This board carries a small crawling robot, holds its nodes and shows it where it stands. Datum: the board's centre, top face. It is 609.6 mm square and lies on a table.

- Nodes at ±76.2 and ±228.6 mm both ways, each with a spigot 22.6 mm square and 2.8 mm deep, and under it a 3.6 mm peg, 8 mm long.
- Cell centres at 0 and ±152.4 mm both ways. Wheels 3 mm wide run 55 mm either side of them, in both directions, with their treads 4 mm below the top face.
- In each cell the robot (0.9 kg) stands on four 120° cones, 9 mm across with 2 mm tips, on the axes of a 43 mm circle. It may arrive 4 mm off.
- White film markers, 21 mm square and 0.3 mm thick, 39.5 mm either side of each cell's centre lines, on every row of cells and nodes.

Dry rooms. At most 4 kg. Ten a year.

The board has to locate four kinds of things on one face, so all of it is cut in one routing job from MDF and then painted grey, against which the white markers show. At 12 mm it weighs about 0.61² × 0.012 × 720 = 3.2 kg; 18 mm would weigh 4.8 kg.

The grooves are 4 mm wide and 4 mm deep, which gives each wheel 0.5 mm of side play. Their upper half is bevelled out to 8 mm. Both directions have the same depth, so a wheel crosses without a drop.

Sockets are 23 mm square and 3 mm deep, 0.2 mm larger than the spigot on each side, with 2 mm corners for a round cutter. A 4 mm hole goes right through for the peg.

The dimples are 12 mm wide, so a 2 mm tip still enters when it is 5 mm off. Marker pockets are 21.2 mm square and 0.3 mm deep: they place the film and let it lie flush. Only the nine cells have dimples. The robot couldn't use twelve more sets near the edges, 263 mm out from the centre. With its middle there, one axle is 43 mm farther out, at 306 mm, which is 1.2 mm past the board's edge; a quarter turn would set two wheels down at 263 + 55 = 318 mm, off the board.

CAD program (CadQuery, mm):

```python
"""Floor. The origin is the board's centre on its underside; the top face, the brief's datum, is at z = 12."""

from math import radians, tan
import cadquery as cq

SIDES = (-1, 1)
PITCH = 152.4
FLOOR_W, FLOOR_T = 4 * PITCH, 12
CELLS = (-PITCH, 0, PITCH)
LINES = (-1.5 * PITCH, -0.5 * PITCH, 0.5 * PITCH, 1.5 * PITCH)
TRACK = 110
GROOVE_W, GROOVE_D, GROOVE_BEVEL = 4, 4, 2
SOCKET_W, SOCKET_D, SOCKET_R, SOCKET_HOLE = 23, 3, 2, 4
DIMPLE_D, DIMPLE_ANGLE, DIMPLE_CIRCLE = 12, 120, 43
MARKER_W, MARKER_T, MARKER_R, MARKER_OFFSET = 21, 0.3, 1.5, 39.5
MARKER_POCKET_W = MARKER_W + 0.2  # the pocket that places a marker and lets it lie flush
GROOVES = [cell + side * TRACK / 2 for cell in CELLS for side in SIDES]
DIMPLED_CELLS = [(x, y) for x in CELLS for y in CELLS]
MARKERS = [p for row in CELLS + LINES for c in CELLS for s in SIDES for p in ((c + s * MARKER_OFFSET, row), (row, c + s * MARKER_OFFSET))]


def place(tool, points, z=0):
    return cq.Workplane("XY", origin=(0, 0, z)).pushPoints(points).eachpoint(lambda loc: tool.moved(loc), True)


def pocket(width, depth, radius):
    return cq.Workplane("XY").box(width, width, 2 * depth).edges("|Z").fillet(radius).val()


top, foot = GROOVE_W / 2 + GROOVE_BEVEL, GROOVE_W / 2
half = [(foot, FLOOR_T - GROOVE_D), (foot, FLOOR_T - GROOVE_BEVEL), (top, FLOOR_T)]
groove = (
    cq.Workplane("XZ")
    .polyline(half + [(-x, z) for x, z in reversed(half)])
    .close()
    .extrude(FLOOR_W / 2, both=True)
)
grooves = place(groove.val(), [(x, 0) for x in GROOVES])

sockets = place(pocket(SOCKET_W, SOCKET_D, SOCKET_R), [(x, y) for x in LINES for y in LINES], FLOOR_T)
markers = place(pocket(MARKER_POCKET_W, MARKER_T, MARKER_R), MARKERS, FLOOR_T)

dimple_depth = DIMPLE_D / 2 / tan(radians(DIMPLE_ANGLE / 2))
dimple = cq.Solid.makeCone(0, DIMPLE_D / 2, dimple_depth, pnt=cq.Vector(0, 0, -dimple_depth))
r = DIMPLE_CIRCLE / 2
dimples = place(
    dimple,
    [(x + dx, y + dy) for x, y in DIMPLED_CELLS for dx, dy in ((r, 0), (0, r), (-r, 0), (0, -r))],
    FLOOR_T,
)

floor = (
    cq.Workplane("XY")
    .box(FLOOR_W, FLOOR_W, FLOOR_T, centered=(True, True, False))
    .cut(grooves)
    .cut(grooves.rotate((0, 0, 0), (0, 0, 1), 90))
    .cut(sockets)
    .rarray(PITCH, PITCH, len(LINES), len(LINES))
    .circle(SOCKET_HOLE / 2)
    .cutBlind(FLOOR_T)
    .cut(markers)
    .cut(dimples)
)

result = floor
```
